- Purpose: the pivot on which a wheelchair armrest flips up and back.
- Datum: the pivot axis. The armrest's steel post, 30 deep and 10 wide, has its rear face 16.5 ahead of the axis and its top 6 above it.
- The armrest turns on a bronze sleeve of 9.94 diameter, between two cheeks 12 apart.
- A 5 mm stop pin in the cheeks sits 16 directly behind the axis when the armrest is down. The armrest must stop after 110 degrees.
- The armrest's bar sweeps over the pivot; its nearest corner passes 19 from the axis.
- Load: 1.6 kN upward at the pivot, when a rider leans 500 N on the pad ahead of the post.
- 600 a year, used indoors and out.

The ear has two jobs, eye and end stop, and one flat profile can do both. I laser-cut it from 8 mm S235 and weld its edge to the post's rear face over 30 mm of height. At the weld, 1.6 kN × 16.5 mm gives only about 22 MPa.

The eye is 20 across with a 10 mm hole, reamed after welding so that heat doesn't spoil the running fit. It stays inside the 19 mm radius that the armrest's bar sweeps. The 8 mm thickness leaves 2 mm to each cheek.

Below the eye, the rear edge is a straight upright face 8 mm ahead of the axis. After 110 degrees the stop pin has swung under the pivot and meets this face, so no separate stop is needed.

The model, in CadQuery:

```python
"""Post ear, drawn in side view: x points rearward and y up, and the pivot axis is at ARM_PIVOT, not at the origin."""

import math
import cadquery as cq

SOCKET = (35, 15, 2)
SOCKET_X = -34
POST = (30, 10)
POST_TOP = 358
POST_X = SOCKET_X + (SOCKET[0] - POST[0]) / 2 - SOCKET[2]
ARM_PIVOT = (-2, 352)
ARM_STOP_R = 16
ARM_SLEEVE_D = 10
ARM_PIN_D = 5
POST_EAR_T = 8
ARM_FLIP = 110


def polar(r, angle, about=(0, 0)):
    return about[0] + r * math.cos(math.radians(angle)), about[1] + r * math.sin(math.radians(angle))


x, z = ARM_PIVOT
root, face = POST_X + POST[0] / 2, polar(ARM_STOP_R, -ARM_FLIP, ARM_PIVOT)[0] - ARM_PIN_D / 2

result = (
    cq.Workplane("XY")
    .polyline([(root, z - 24), (face, z - 20), (face, z), (x, z + 10), (root, POST_TOP)])
    .close()
    .extrude(POST_EAR_T)
    .edges(cq.selectors.NearestToPointSelector((face, z - 20, POST_EAR_T / 2)))
    .fillet(2)
    .moveTo(*ARM_PIVOT)
    .circle(20 / 2)
    .extrude(POST_EAR_T)
    .moveTo(*ARM_PIVOT)
    .circle(ARM_SLEEVE_D / 2)
    .cutBlind(POST_EAR_T)
)
```
